- What it does: it lets a spring bolt hold the front of a thin hatch, and takes the push of the spring that throws the hatch open.
- Datum: the bolt's nose tip and underside, on the centre line; forward and up are positive.
- Bolt: 16 mm wide, 8 high, ramped on top, and free to move 6.5 forward.
- Hatch underside: 15.3 up at 33 behind, 13.4 up at 4 ahead, and about 1 lower at 20 to each side. It mustn't be drilled.
- Ejector: a 13 mm head at 21 behind, top at 10.5, pushing up with 14 N.
- Stiffening tube of the hatch: 14 mm across, axis 5 up, ends 37 behind. It is glued at its rear end only, and must slide here as the hatch grows and shrinks.
- The bolt's guide has two cheeks, from 8.3 to 10.8 mm each side of the centre. The hatch must centre itself between them.
- Total lift on the bolt: about 31 N. 200 a year.

One piece has to hook, centre, take a thrust and hold a tube, all under a curved sheet. Sintered PA12 does that without tools.

A hook 16 mm wide hangs from the hatch. Its ledge reaches 4 mm under the bolt with 0.15 mm of play. Below the ledge a ramp, 4.5 mm long and 5 high, drives the bolt back when the hatch is pressed down. The hook's flanks taper from 10 mm wide at the tip to the full 16, so it finds its way between the cheeks.

A round boss, 15 mm across, meets the ejector's head. Behind it a socket 22 mm deep takes the last 20 mm of the tube, without glue; the 2 mm to spare let the hatch shrink in the cold. Two webs, 1.6 mm thick, pass outside the cheeks and tie the socket to the front, so the hatch's sheet doesn't carry the bending. A foot 40 mm wide and 1.9 thick spreads the glue.

The model, in build123d:

```python
"""Latch keeper. x runs to the right, y forward and z up; the brief's datum lies at y = 733, z = 40. The spine is the hatch's stiffening tube."""

import functools
import math
from build123d import *

BOND = 0.1
UPPER = 1
NOSE_Y = 824
FUSELAGE = [(0, 45, 45, 45, 2, 2), (60, 46.5, 46, 48, 2, 2), (135, 54, 49, 64, 2.05, 2.1), (214, 68, 53, 88, 2.1, 2.2),
            (287, 82, 56, 103, 2.15, 2.7), (380, 90, 59, 106, 2.2, 2.9), (470, 92, 60, 106, 2.2, 3), (560, 88, 59, 106, 2.3, 3),
            (650, 81, 57, 104, 2.4, 3), (740, 71, 53, 91, 2.4, 2.5), (NOSE_Y, 61, 47, 72, 2, 2)]
HATCH_PLAY = 0.2
SPINE_D = 14
SPINE_Z = 45
SPINE_YS = (214, 696)
SPINE_SEAT = (20, 1.2)
SPINE_PLAY = 0.1
BOLT_W = 16
BOLT_YS = (733, 776)
BOLT_ZS = (40, 48)
BOLT_BITE = 4
BOLT_PLAY = 0.3
GUIDE_T = 2.5
EJECTOR_Y = 712
EJECTOR_TOP = 50.5
EJECTOR_HEAD = (13, 3)
ON_FACE = (Align.CENTER, Align.CENTER, Align.MIN)


def polar(radius, angle):
    return radius * math.cos(math.radians(angle)), radius * math.sin(math.radians(angle))


def frame(origin, x=(1, 0, 0), z=(0, 0, 1)):
    z = Vector(z).normalized()
    return Plane(origin, x_dir=Vector(x) - z * Vector(x).dot(z), z_dir=z).location


def across(y, z=0):
    """Upright across the fuselage: own x to the right, own y up, own z aft."""
    return frame((0, y, z), z=(0, -1, 0))


def row_at(y):
    """The fuselage's row at y, on curves that pass through the given rows and never overshoot them."""
    rates = [[(v - u) / (b[0] - a[0]) for u, v in zip(a, b)] for a, b in zip(FUSELAGE, FUSELAGE[1:])]
    slopes = [rates[0], *([2 * p * q / (p + q) if p * q > 0 else 0 for p, q in zip(a, b)] for a, b in zip(rates, rates[1:])), rates[-1]]
    k = max([0] + [i for i, row in enumerate(FUSELAGE[:-1]) if row[0] <= y])
    h = FUSELAGE[k + 1][0] - FUSELAGE[k][0]
    t = (y - FUSELAGE[k][0]) / h
    return [(1 + 2 * t) * (1 - t) ** 2 * a + t * (1 - t) ** 2 * h * p + t * t * (3 - 2 * t) * b + t * t * (t - 1) * h * q
            for a, b, p, q in zip(FUSELAGE[k], FUSELAGE[k + 1], slopes[k], slopes[k + 1])]


def shut(edge, side, past):
    """Closes half a section along the chord plane."""
    first, last = edge @ 0, edge @ 1
    feet = [Vector(p.X, p.Y, -side * past) for p in (last, first)]
    corners = [last, *(f for f, p in zip(feet, (last, first)) if (f - p).length > 1e-6), first]
    return Wire([edge, *(Edge.make_line(p, q) for p, q in zip(corners, corners[1:]))])


def hoop(row, side, wall=0.0):
    """Half the fuselage's section, from right to left."""
    y, half, high, deep, n_up, n_down = row
    size, n = (high, n_up) if side == UPPER else (deep, n_down)
    rays = [polar(1, 15 * k) for k in range(13)]
    reach = [(abs(c) ** n + abs(s) ** n) ** (-1 / n) for c, s in rays]
    points = [Vector((half - wall) * r * c, y, side * (size - wall) * r * s) for (c, s), r in zip(rays, reach)]
    way = Vector(0, 0, side * size * math.pi / 12)
    return Edge.make_spline(points, [way, -way], parameters=list(range(13)), scale=False)


@functools.cache
def fuselage(side, wall=0.0, past=0.0):
    hull = Solid.make_loft([shut(hoop(row_at(-3 + (NOSE_Y + 6) * k / 40), side, wall), side, past) for k in range(41)])
    return hull if past else hull.split(Plane.XZ, Keep.BOTTOM).split(Plane.XZ.offset(-NOSE_Y), Keep.TOP)


def block(x0, x1, y0, y1, z0, z1):
    return Solid.make_box(x1 - x0, y1 - y0, z1 - z0, Plane((x0, y0, z0)))


def deck_shell(outer, inner, region):
    """What lies within region between two depths under the top of the fuselage."""
    return (fuselage(UPPER, outer, 2) & region).cut(fuselage(UPPER, inner, 3))


def spine_socket(mouth, floor):
    """A blind socket for the spine, with a web up to the hatch."""
    (y0, y1), r, wall = sorted((mouth, floor + math.copysign(2, floor - mouth))), SPINE_D / 2 + SPINE_PLAY, SPINE_SEAT[1]
    with BuildPart() as socket:
        with BuildSketch(Plane(across(y1, SPINE_Z))):
            Circle(r + wall)
            Rectangle(r, 3 * r, align=(Align.CENTER, Align.MIN))
        extrude(amount=y1 - y0)
        with Locations(across(max(mouth, floor), SPINE_Z)):
            Cylinder(r, abs(mouth - floor), align=ON_FACE, mode=Mode.SUBTRACT)
    return socket.part


ledge, face, lip, half = BOLT_ZS[0] - 0.15, BOLT_YS[0] - 0.5, BOLT_YS[0] + BOLT_BITE, BOLT_W / 2
back, flank = SPINE_YS[1] + 2, half + BOLT_PLAY + GUIDE_T + 1.2
with BuildPart() as keeper:
    add(deck_shell(-3, 1.8, block(-20, 20, EJECTOR_Y - 12, lip, 30, 80)))
    with BuildSketch(Plane.YZ):
        Polygon((face - 11, 70), (face - 11, 51), (face - 4, ledge - 2), (face - 4, ledge - 6), (face, ledge - 6), (lip, ledge - 1), (lip, ledge), (face, ledge), (face, 70), align=None)
    extrude(amount=half, both=True)
    with BuildSketch(Plane.XZ.offset(-lip)):  # the tapered flanks centre the hatch between the cheeks of the bolt's guide
        Polygon((half - 3, ledge - 6), (half, ledge - 6), (half, ledge + 4), align=None)
        mirror(about=Plane.YZ)
    extrude(amount=20, mode=Mode.SUBTRACT)
    with Locations((0, EJECTOR_Y, EJECTOR_TOP)):
        Cylinder(EJECTOR_HEAD[0] / 2 + 1, 10, align=ON_FACE)
    add(spine_socket(SPINE_YS[1] - SPINE_SEAT[0], back))
    with BuildSketch(Plane.YZ.offset(flank)):  # two webs pass outside the guide's cheeks, from the spine's socket to the front
        Polygon((back, SPINE_Z - 5), (back + 2, SPINE_Z - 5), (lip, BOLT_ZS[1] + 1), (lip, 70), (back, 70), align=None)
    web = extrude(amount=1.6)
    mirror(web, about=Plane.YZ)
    add(block(-flank, flank, back, back + 2, SPINE_Z - 5, 70))
    add(fuselage(UPPER, BOND - HATCH_PLAY, 3), mode=Mode.INTERSECT)

result = keeper.part
```
